On top of a model tank car's dome sits a lid with a hatch. It is the highest thing on the car and is seen from above.

- The dome's wall is 23.4 mm across outside. Its bore is 20.4 mm at the mouth, narrowing by 0.5° a side.
- A keyway in the bore, on the side toward one end of the car, is 1.7 mm wide, 3.2 mm deep along the axis, and reaches 10.75 mm from the axis. The hatch's hinge belongs on that side.
- Room above the dome's mouth: 5.9 mm. The mouth is 62.1 mm above the foot of the wheel flanges, and the car may be 68 mm high.
- The hatch should show a round lid, a hinge and the bolts that hold it down. It need not open.
- No load beyond fingers. Cemented and painted.
- Yearly need: 20,000.

Since the hatch stays shut, lid, hinge and bolts are one polystyrene moulding with the cap. All of them rise along the axis, so the mould needs no slides.

The rim is 4 mm long and 20.2 mm across, which leaves 0.1 mm all round for cement. Its key turns the hinge to the right side. Inside, the cap is hollowed to follow the hatch, so the lid is 1.5 mm thick at its centre and not a solid lump that would sink as it cools.

The hatch is 11.2 mm across. Seven bolts stand at 45° steps round the lid, and the hinge takes the eighth place. The hinge's two cheeks are the highest point, 5.8 mm above the dome's mouth, only 0.1 mm inside the 5.9 mm allowed, so nothing on the hatch may grow taller.

CAD program (CadQuery, mm):

```python
"""Dome cap."""

import cadquery as cq
from math import radians, tan

DRAFT, ROOT_R = 1, 0.4
WALL = 1.5
RIM_L = 4
RIM_T = 1.1
CEMENT_GAP = 0.1
CAP_KEY_W, CAP_KEY_H, CAP_KEY_L = 1.6, 0.5, 3
DOME_R = 11.7
DOME_RIM, DOME_RISE, HATCH_R, HATCH_H, HATCH_BOLTS = 0.8, 2.3, 5.6, 4.3, 8
HINGE_X, HINGE_Y, HINGE_T, HINGE_L, HINGE_H, BOLT_CIRCLE_R = 1.9, -5.4, 1.1, 2.4, 5.8, 4.7


def slope(angle):
    return tan(radians(angle))


def cap_key(mouth, gap=0):
    """The key that clocks a cap in a bore of this radius, or with a gap its keyway; z = 0 is the mouth."""
    return (
        cq.Workplane("XY", origin=(0, -mouth, 0))
        .workplane(invert=True)
        .rect(CAP_KEY_W + gap, 2 * CAP_KEY_H + gap)
        .extrude(CAP_KEY_L + 2 * gap, taper=DRAFT)
    )


rim, lean = DOME_R - WALL - CEMENT_GAP, RIM_L * slope(DRAFT)
outside = [(0, HATCH_H + 0.6), (HATCH_R - 1.6, HATCH_H + 0.3), (HATCH_R - 0.1, HATCH_H), (HATCH_R, DOME_RISE + 0.6), (HATCH_R + 1, DOME_RISE), (DOME_R, DOME_RIM), (DOME_R, 0)]
inside = [(rim, 0), (rim - lean, -RIM_L), (rim - RIM_T + lean, -RIM_L), (rim - RIM_T, 0.2), (HATCH_R - WALL, DOME_RISE - 1), (HATCH_R - WALL - 0.1, HATCH_H - 1.2), (0, HATCH_H - 0.9)]
corners = [cq.selectors.NearestToPointSelector((x, y, 0)) for x, y in inside[3:6]]
section = (
    cq.Sketch()
    .polygon([*outside, *inside, outside[0]])
    .vertices(corners[0] + corners[1] + corners[2])
    .fillet(ROOT_R)
    .reset()
)
cap = cq.Workplane("XZ").placeSketch(section).revolve(360, (0, 0, 0), (0, 1, 0))
cap = cap.union(cap_key(DOME_R - WALL))

# Hatch hinge: two cheeks and the strap between them
cheeks = (
    cq.Workplane("XY", origin=(0, 0, DOME_RISE - 0.3))
    .pushPoints([(-HINGE_X, HINGE_Y), (HINGE_X, HINGE_Y)])
    .rect(HINGE_T, HINGE_L)
    .extrude(HINGE_H - DOME_RISE + 0.3, taper=DRAFT)
)
strap = (
    cq.Workplane("XY", origin=(0, 0, HATCH_H - 0.5))
    .center(0, HINGE_Y + HINGE_L / 4 + (HATCH_R + 2) / 2)
    .rect(2 * HINGE_X, HATCH_R + 2)
    .extrude(HINGE_H - HATCH_H + 0.2, taper=DRAFT)
)
cap = cap.union(cheeks).union(strap)

# Swing bolts round the lid
bolts = (
    cq.Workplane("XY", origin=(0, 0, HATCH_H - 0.3))
    .polarArray(BOLT_CIRCLE_R, -45, 360 / HATCH_BOLTS, HATCH_BOLTS - 1, fill=False)
    .eachpoint(cq.Solid.makeCone(0.6, 0.45, 1.2), useLocalCoordinates=True)
)
cap = cap.union(bolts)

result = cap
```
